The main switch of an outdoor rover sits under its deck, and only its bush and shaft come through. It needs a knob that a gloved hand can find and turn by 90°.

Heights are from the deck plate's top, on the shaft's axis:
- panel nut, 13 mm across flats, up to 2.5 mm
- threaded bush, 10 mm, up to 3.7 mm
- shaft, 6 mm, with a flat 1.5 mm from its axis, from 4.2 to 14.2 mm

Requirements:
- It shows at a glance which way the switch stands.
- It can't slip round or pull off, yet comes off for service with a hex key.
- A payload's locking ring turns 20 mm from the axis; leave fingers room beside it.
- Rain, mud, 0 to 35 °C.
- Yearly need: 25.

A straight bar is both grip and pointer, so the knob is a bar 19 mm long and 7 mm wide on a round skirt. For 25 a year it is sintered in PA12.

The skirt is 20.6 mm across, which leaves nearly 10 mm to the locking ring. A pocket 16 mm wide and 3 mm deep drops over the nut, whose corners measure 15 mm, and over the end of the bush. The knob then hides both and rides about 1.2 mm above the plate.

A D-shaped bore, 0.3 mm over the shaft, takes the torque. The bar alone would leave hardly any wall beside it, so a tapered core of 10 to 9 mm surrounds the bore. An M3 set screw presses on the flat and keeps the knob from lifting. It runs lengthwise through the bar, where there is depth for a 6 mm threaded insert. Twelve notches round the skirt give wet fingers a second hold.

CAD program (build123d, mm):

```python
"""Switch knob; z = 0 is its underside, 1.2 mm above the deck plate's top."""

import math
from build123d import *

PLAY = 0.3
CLEAR = {2: 2.4, 2.2: 2.5, 2.9: 3.3, 3: 3.4, 3.5: 3.9, 4: 4.5, 5: 5.5, 6: 6.6}
KNOB_SCREW_Z = 9
ADD, CUT = Mode.ADD, Mode.SUBTRACT
X, Y, Z = Vector(1, 0, 0), Vector(0, 1, 0), Vector(0, 0, 1)
WAY = {"x": X, "y": Y, "z": Z}


def across(axis, at):
    """The sketch plane square to an axis: (x, y) for z, (x, z) for y, (y, z) for x."""
    return {"z": Plane.XY.offset(at), "y": Plane.XZ.offset(-at), "x": Plane.YZ.offset(at)}[axis]


def polar(r, angle):
    return r * math.cos(math.radians(angle)), r * math.sin(math.radians(angle))


def circle_of(r, count, start=0):
    return [polar(r, start + 360 * k / count) for k in range(count)]


def rod(d, start, end, at=((0, 0),), axis="z", mode=ADD, bore=0):
    """Round bosses or holes along an axis."""
    with BuildSketch(across(axis, start)) as sketch:
        with Locations(*at):
            Circle(d / 2)
            if bore:
                Circle(bore / 2, mode=CUT)
    extrude(sketch.sketch, end - start, dir=WAY[axis], mode=mode)


def slab(u, v, start, end, r=0, axis="z", mode=ADD, at=((0, 0),)):
    """Pads or pockets between the limits u and v, with corner radius r."""
    with BuildSketch(across(axis, start)) as sketch:
        with Locations(*[(a + sum(u) / 2, b + sum(v) / 2) for a, b in at]):
            size = abs(u[1] - u[0]), abs(v[1] - v[0])
            RectangleRounded(*size, r) if r else Rectangle(*size)
    extrude(sketch.sketch, end - start, dir=WAY[axis], mode=mode)


def both(half):
    return -half, half


def outline(points, plane, r=0):
    with BuildSketch(plane) as sketch:
        with BuildLine():
            Polyline(*points, close=True)
        make_face()
        if r:
            fillet(sketch.vertices(), r)
    return sketch.sketch


def repeat(solid, angles, mode=ADD):
    """A circular pattern about z."""
    add([solid.rotate(Axis.Z, a) for a in angles], mode=mode)


def turned(profile, arc=360, angles=(0,), r=0, mode=ADD):
    """A profile of (radius, z) revolved about z; with arc, sectors that begin at the angles."""
    repeat(revolve(outline(profile, Plane.XZ, r), Axis.Z, arc, mode=Mode.PRIVATE), angles, mode)


def radial(d, r0, r1, z, angles, mode=ADD):
    """Pins or holes that point at the z axis."""
    repeat(Solid.make_cylinder(d / 2, r1 - r0, Plane((r0, 0, z), z_dir=X)), angles, mode)


def lead_in(d, z, way, size=0.5):
    """A chamfer at the mouth of a central bore that runs from z along way (1 or -1)."""
    turned([(0, z), (d / 2 + size, z), (d / 2, z + way * size), (0, z + way * size)], mode=CUT)


def flatted(d, flat, start, end, axis="z", mode=ADD):
    """A D-shaped shaft or bore; flat is measured from its axis."""
    with BuildSketch(across(axis, start)) as sketch:
        Circle(d / 2)
        with Locations((flat + d / 2, 0)):
            Rectangle(d, d, mode=CUT)
    extrude(sketch.sketch, end - start, dir=WAY[axis], mode=mode)


with BuildPart() as knob:
    turned([(0, 0), (10.3, 0), (10.3, 3.8), (5, 5.5), (4.5, 14.5), (0, 14.5)])
    rod(2.6, 0, 5, circle_of(10.6, 12, 15), mode=CUT)  # toothed skirt
    slab(both(9.5), both(3.5), 3.5, 21, 1.2)
    rod(16, 0, 3, mode=CUT)  # over the isolator's nut
    flatted(6 + PLAY, 1.5 + PLAY / 2, 0, 13.5, mode=CUT)
    lead_in(6 + PLAY, 3, 1, 0.4)
    radial(CLEAR[3], 0, 9.5, KNOB_SCREW_Z, [0], CUT)  # set screw and its insert
    radial(4, 3.5, 9.5, KNOB_SCREW_Z, [0], CUT)

result = knob.part
```
